When a slewing arm reaches the end of its swing, a toothed lug strikes a fixed one, and this part passes the blow to one of two rubber buffers. Take the slewing axis and the underside of the arm's shelf as datum. The part floats round a 140 mm flange and hangs on three shoulder screws, 10 mm across, at radius 88, whose heads lie 12 mm below the shelf. They stand 60 degrees either side of the buffers' direction and opposite it. The buffers lie at radius 150, one on each side; their 54 mm square pads back on to this part 20 mm from its centre line. The lug seats underneath between radii 74 and 114, 80 mm wide, with two M10 threads 60 mm apart and two 10 mm dowel holes 22 mm apart, all 94 mm out. A knock puts 14 kN on one buffer and squeezes it 19 mm. A brake caliper stands a quarter turn from the buffers, from radius 125 outward; there and on the side away from the buffers, stay within radius 120. Thirty a year.

The part must turn a little, carry the lug and push on either buffer, all within 12 mm of height. One flat plate does it: 10 mm S355, laser-cut, with the lug's screw holes countersunk so that nothing stands up towards the shelf.

- The ring is 210 mm across with a 140.5 mm bore, so it turns freely on the flange.
- Three curved slots, 11 mm wide, allow 9 degrees each way; 19 mm at radius 150 needs 7.3.
- A 90 mm wide arm takes the lug and ends at 120 mm. From there a 40 mm tongue runs out to 178 mm, between the buffers' pads.
- At the tongue's root, 14 kN x 30 mm on 2,667 mm³ gives 157 MPa, which is why I take S355.
- Two 10 mm dowel holes carry the blow from the lug, so its screws only clamp. The laser alone leaves them too rough for that: cut them at 9 mm, screw the lug on, then drill and ream them to 10 H7 together with the lug's.

CAD program (build123d, mm):

```python
"""Stop ring. About the slewing axis, with its tongue toward +x, between the buffers. z = 0 is its underside, 12 mm below the shelf; the lug is screwed under it."""

import math
from build123d import *

CLEAR = {5: 5.5, 6: 6.6, 8: 9, 10: 11, 12: 13.5, 16: 17.5}
COLUMN = 140
SUNK_HEAD = {6: 13.6, 10: 22.6}
STOP_LUG_R = 74
STOP_LUG = (40, 80, 10)
STOP_LUG_PITCH = 60
LUG_DOWEL = 10
LUG_DOWEL_PITCH = 22
STOP_RING, STOP_RING_T, STOP_RING_PLAY, STOP_ARM, STOP_TONGUE = 210, 10, 0.5, (120, 90), (178, 40)
RING_SCREW_R, RING_SCREWS_AT, RING_SWING, SHOULDER = 88, (-60, 60, 180), 9, (10, 12)  # it lies on the heads of three shoulder screws, in curved slots
CUT = Mode.SUBTRACT
STOP_LUG_SCREWS, STOP_LUG_DOWELS = ([(STOP_LUG_R + STOP_LUG[0] / 2, side * pitch / 2) for side in (1, -1)] for pitch in (STOP_LUG_PITCH, LUG_DOWEL_PITCH))

with BuildPart() as ring:
    with BuildSketch() as sketch:
        Circle(STOP_RING / 2)
        Rectangle(*STOP_ARM, align=(Align.MIN, Align.CENTER))
        Rectangle(*STOP_TONGUE, align=(Align.MIN, Align.CENTER))
        fillet([v for v in sketch.vertices() if math.isclose(v.X, STOP_ARM[0])], 2)
        Circle((COLUMN + STOP_RING_PLAY) / 2, mode=CUT)
        for angle in RING_SCREWS_AT:
            SlotArc(Edge.make_circle(RING_SCREW_R, start_angle=angle - RING_SWING, end_angle=angle + RING_SWING), CLEAR[SHOULDER[0]], mode=CUT)
        with Locations(*STOP_LUG_DOWELS):
            Circle(LUG_DOWEL / 2, mode=CUT)
    extrude(amount=STOP_RING_T)
    with Locations(*[(x, y, STOP_RING_T) for x, y in STOP_LUG_SCREWS]):
        CounterSinkHole(CLEAR[10] / 2, SUNK_HEAD[10] / 2, counter_sink_angle=90)

result = ring.part
```
